Two joints of a robot arm have hard stops, used only if the controller fails. A cushion is needed on each of three stop faces so that metal doesn't strike metal.

- Seat: a flat metal face about 27 mm wide and 30 mm high.
- Striker: a flat metal block that meets the seat squarely. At the worst push it covers the seat's width, but only the top 24 mm of its height. On the other two faces it covers at least 20 by 17 mm, also at the top, and the push is less than half as great.
- At the end of the joint's normal range the striker is still 10.5 mm from the seat, and it must not touch the cushion there.
- Worst push: 1,500 N m of joint torque at a radius of 110 mm.
- Grease and oil mist are present.
- After a full-force hit the cushion may be replaced.
- One design for all three faces, 600 a year.

The push is 1,500 / 0.11 = 13.6 kN. No small cushion stays springy under that, so its work is to soften the first contact and keep the metal faces apart.

I cut a plain square from hard nitrile sheet, 90 Shore A, which stands oil. It measures 26 by 26 mm, nearly the full width of the seat, because area is what counts. Bonded flush with the top of the seat, it has 26 by 24 mm under the striker at the worst push: 13,600 / 624 = 22 MPa, and less on the other two faces. At that pressure the rubber squashes deeply, and the pad should be changed after such a hit. How far it squashes has to be tested.

The thickness is 8 mm. It leaves 2.5 mm to the striker at the end of the normal range. The corners are rounded by 2 mm so that they don't start to peel. There are no holes: the pad is bonded on, and a screw head would be struck first. A square also fits any of the three faces, whichever way it is turned.

The model, in FreeCAD:

```python
"""Stop pad."""

import FreeCAD as App
import Part
from FreeCAD import Vector

STOP_PAD = 26
STOP_PAD_THICKNESS = 8

piece = Part.makeBox(STOP_PAD, STOP_PAD, STOP_PAD_THICKNESS, Vector(-STOP_PAD / 2, -STOP_PAD / 2, 0))
upright = [e for e in piece.Edges if abs(e.CenterOfMass.z - STOP_PAD_THICKNESS / 2) < 1e-6]

result = piece.makeFillet(2, upright)
Part.show(result)
```
